Top of a micro servo's case: it guides the output and hangs the servo on a plate. Origin: case centre on the plate's front face, z along the output. 20,000 a year, -10 to 50 °C.

- Plate: window 21.6 × 11.6 mm; M2.5 screws at x ±13.2 with 4.5 mm heads; other heads start at x ±14.9.
- Middle case: 21 × 11, meets at z -3.5; its 18.8 × 8.8 deck, cut away R1.45 at the screws, enters to z -2.95. Four 1.2 mm thread-forming screws rise at (±9.05, ±4.05) to z 0.8.
- Output gear, x 5: tip radius 4.03, shoulder at z 4.95, journal 4.44 across. Its stop lug is 30° wide, radius 3.2 to 4.15, up to z 6.1, and points to +x at neutral. Travel: 90° each way. Side load: 38 N at 86 rpm or less.
- Second gear, x 5: radius 4.35, below z -0.75.
- Gear pin, x -0.2: 1 mm, to z 6.45; its gears reach radius 4.25 and z 5.0.
- Arm: from z 7.7.

I mould it in ABS with 1.05 mm walls, parted at the tabs' underside.

The output's bearing is the critical feature. It is cored small and reamed to 4.5 mm, for 0.06 mm of play, and its 2 mm length carries 38 N at about 4 MPa. A boss 10.4 mm across rises to z 7.2 to hold it, 0.5 mm short of the arm.

A groove round the bearing takes the lug. It spans 210°, so a 30° lug gets 90° each way, and its ends are the stops. A second boss holds a 1 mm socket that steadies the pin's top. A shallow 9 mm relief clears the second gear.

The tabs end at x ±14.75, just short of the other heads. Each has a 1.2 mm floor, a 0.6 mm rib along both edges and an open 2.7 mm slot. The corner posts have 0.95 mm pilots, and the screws reach 4.3 mm into them.

The model, in FreeCAD:

```python
"""Top case."""

import FreeCAD as App
import Part
from FreeCAD import Vector
from math import cos, radians, sin, tan

CASE_L, CASE_W, CASE_R = 21, 11, 0.5
WALL = ROOF = 1.05
DRAFT = 0.6
EDGE_R, INSIDE_R = 0.4, 0.3
TOP_Z = 5.5
UPPER_SEAM = -3.5
LEAD_IN = 0.2
TAB_SPAN, TAB_T, TAB_SLOT = 29.5, 1.2, 2.7
TAB_RIB_W, TAB_RIB_H = 1.2, 0.6
BOSS_D, BOSS_Z, BOSS_R = 10.4, 7.2, 0.6
PIN_BOSS_D, PIN_BOSS_Z = 5.4, 7.1
SCREW_INSET = 1.45
SCREW_X, SCREW_Y = CASE_L / 2 - SCREW_INSET, CASE_W / 2 - SCREW_INSET
CORNERS = [(sx * SCREW_X, sy * SCREW_Y) for sx in (-1, 1) for sy in (-1, 1)]
CASE_SCREW_D = 1.2
SMALL_PILOT = 0.95
CASE_PILOT_Z = 4.4
TOP_POST_R = 1.4
PIN_X = -0.2
OUTPUT_X = 5
GEAR_Z = [-2.75, -1.85, -0.55, 1.65]  # undersides of the first, second, third and output gear
SECOND_ROOM_D = 9  # a shallow relief in walls and posts, round the largest wheel
GEAR_ROOF_Z = 5.05
PIN_D = 1
PIN_SOCKET_Z = 6.6
PIN_ROOM_D = 4
OUTPUT_ROOM_D, SLEEVE_D, GROOVE_Z = 8.6, 6.2, 6.3
BEARING_D = 4.5  # reamed
TRAVEL = 90
LUG_ANGLE = 30
NYLON_X = 13.2


def polar(radius, angle):
    return Vector(radius * cos(radians(angle)), radius * sin(radians(angle)), 0)


def draft(height):
    """How far a drafted wall leans in over a height."""
    return height * tan(radians(DRAFT))


def rim(shape, z):
    """The edges that lie flat at height z."""
    return [e for e in shape.Edges if all(abs(v.Z - z) < 1e-3 for v in e.Vertexes)]


def line(a, b):
    return Part.LineSegment(a, b).toShape()


def case_outline(length, z):
    """A rounded rectangle at height z, drafted from z = 0."""
    inset = draft(abs(z))
    r = CASE_R - inset
    x, y = length / 2 - CASE_R, CASE_W / 2 - CASE_R
    corners = []
    for i, (sx, sy) in enumerate(((1, 1), (-1, 1), (-1, -1), (1, -1))):
        center = Vector(sx * x, sy * y, z)
        corners.append([center + polar(r, 90 * i + a) for a in (0, 45, 90)])
    edges = []
    for i, points in enumerate(corners):
        edges.append(Part.Arc(*points).toShape())
        edges.append(line(points[2], corners[(i + 1) % 4][0]))
    return Part.Wire(edges)


def drafted_block(length, z):
    return Part.makeLoft([case_outline(length, 0), case_outline(length, z)], True, True)


def room_outline(post_r, z, inset=0):
    """The case's inside, seen along z: a rectangle less the four corner posts."""
    x, y = CASE_L / 2 - WALL - inset, CASE_W / 2 - WALL - inset
    r = post_r + inset
    middle = r * cos(radians(45))
    corner = [(x, SCREW_Y - r), (SCREW_X, SCREW_Y - r),
              (SCREW_X - middle, SCREW_Y - middle),
              (SCREW_X - r, SCREW_Y), (SCREW_X - r, y)]
    points = []
    for sx, sy in ((1, 1), (-1, 1), (-1, -1), (1, -1)):
        points += [Vector(sx * px, sy * py, z) for px, py in corner[::sx * sy]]
    edges = []
    for i in range(0, 20, 5):
        a, b, m, c, d = points[i:i + 5]
        edges += [line(a, b), Part.Arc(b, m, c).toShape(), line(c, d), line(d, points[(i + 5) % 20])]
    return Part.Wire(edges)


def stop_groove():
    """A drafted ring, less the wedge between the stops."""
    center = Vector(OUTPUT_X, 0, GEAR_ROOF_Z)
    height = GROOVE_Z - GEAR_ROOF_Z
    inset = draft(height)
    end = TRAVEL + LUG_ANGLE / 2
    outer = Part.makeCone(OUTPUT_ROOM_D / 2, OUTPUT_ROOM_D / 2 - inset, height, center)
    inner = Part.makeCone(SLEEVE_D / 2, SLEEVE_D / 2 + inset, height, center)
    # Half a turn puts the ring's seam in the wedge
    ring = outer.cut(inner).rotated(center, Vector(0, 0, 1), 180)
    reach = 2 * CASE_W
    triangle = Part.makePolygon([center, center + polar(reach, end), center + polar(reach, -end), center])
    wedge = Part.Face(triangle).extrude(Vector(inset / sin(radians(end)), 0, height))
    return ring.cut(wedge)


def top_case_room():
    """The gear chamber, with the pin's socket, the stop lug's groove and the screws' pilots."""
    top = TOP_Z - ROOF
    room = Part.makeLoft([room_outline(TOP_POST_R, UPPER_SEAM),
                          room_outline(TOP_POST_R, top, draft(top - UPPER_SEAM))], True, True)
    room = room.makeFillet(INSIDE_R, rim(room, top))
    parts = []
    for x, d in ((OUTPUT_X, OUTPUT_ROOM_D), (PIN_X, PIN_ROOM_D)):
        parts.append(Part.makeCylinder(d / 2, GEAR_ROOF_Z, Vector(x, 0, 0)))
    parts.append(Part.makeCylinder(SECOND_ROOM_D / 2, GEAR_Z[2] - UPPER_SEAM, Vector(OUTPUT_X, 0, UPPER_SEAM)))
    socket = Vector(PIN_X, 0, GEAR_ROOF_Z)
    parts.append(Part.makeCylinder(PIN_D / 2, PIN_SOCKET_Z - GEAR_ROOF_Z, socket))
    parts.append(Part.makeCone(PIN_D / 2 + LEAD_IN, PIN_D / 2, LEAD_IN / 2, socket))
    # The groove runs round the output's bearing; its ends are the stops
    parts.append(stop_groove())
    depth = CASE_PILOT_Z - UPPER_SEAM
    taper = draft(depth)
    for x, y in CORNERS:
        base = Vector(x, y, UPPER_SEAM)
        parts.append(Part.makeCone(SMALL_PILOT / 2 + taper / 4, SMALL_PILOT / 2 - 3 * taper / 4, depth, base))
        parts.append(Part.makeCone(CASE_SCREW_D / 2, SMALL_PILOT / 2, LEAD_IN, base))
    return room.multiFuse(parts).removeSplitter()


bore = BEARING_D

# Tabs, with a rib along each edge and an open slot
tab_top = TAB_T + TAB_RIB_H
case = drafted_block(TAB_SPAN, tab_top)
case = case.makeFillet(EDGE_R, rim(case, tab_top))
half_top = (CASE_W - 2 * TAB_RIB_W + TAB_RIB_H) / 2
half_floor = half_top - TAB_RIB_H / tan(radians(50))
trapezoid = Part.makePolygon([Vector(-TAB_SPAN, y, z) for y, z in (
    (-half_floor, TAB_T), (half_floor, TAB_T), (half_top, tab_top), (-half_top, tab_top), (-half_floor, TAB_T))])
case = case.cut(Part.Face(trapezoid).extrude(Vector(2 * TAB_SPAN, 0, 0)))
slot = Part.makeCylinder(TAB_SLOT / 2, TAB_T, Vector(NYLON_X, 0, 0)).fuse(
    Part.makeBox(TAB_SLOT, TAB_SLOT, TAB_T, Vector(NYLON_X, -TAB_SLOT / 2, 0)))
for angle in (0, 180):
    case = case.cut(slot.rotated(Vector(0, 0, 0), Vector(0, 0, 1), angle))

# Shell above and below the tabs
upper = drafted_block(CASE_L, TOP_Z)
upper = upper.makeFillet(EDGE_R / 2, rim(upper, TOP_Z))
lower = drafted_block(CASE_L, UPPER_SEAM)
case = case.fuse(upper).removeSplitter()
case = case.fuse(lower).removeSplitter()

# Bosses over the output and the gear pin
for x, d, z in ((PIN_X, PIN_BOSS_D, PIN_BOSS_Z), (OUTPUT_X, BOSS_D, BOSS_Z)):
    boss = Part.makeCylinder(d / 2, z - TOP_Z + ROOF, Vector(x, 0, TOP_Z - ROOF))
    boss = boss.makeFillet(BOSS_R, rim(boss, z))
    case = case.fuse(boss).removeSplitter()
case = case.cut(top_case_room())

# The output's plain bearing, 2 mm long and greased; it turns at 86 rpm at most
bearing = Vector(OUTPUT_X, 0, GEAR_ROOF_Z)
case = case.cut(Part.makeCylinder(bore / 2, BOSS_Z - GEAR_ROOF_Z, bearing))
case = case.cut(Part.makeCone(BEARING_D / 2 + LEAD_IN, 0, BEARING_D / 2 + LEAD_IN, bearing))

result = case.removeSplitter()
Part.show(result)
```
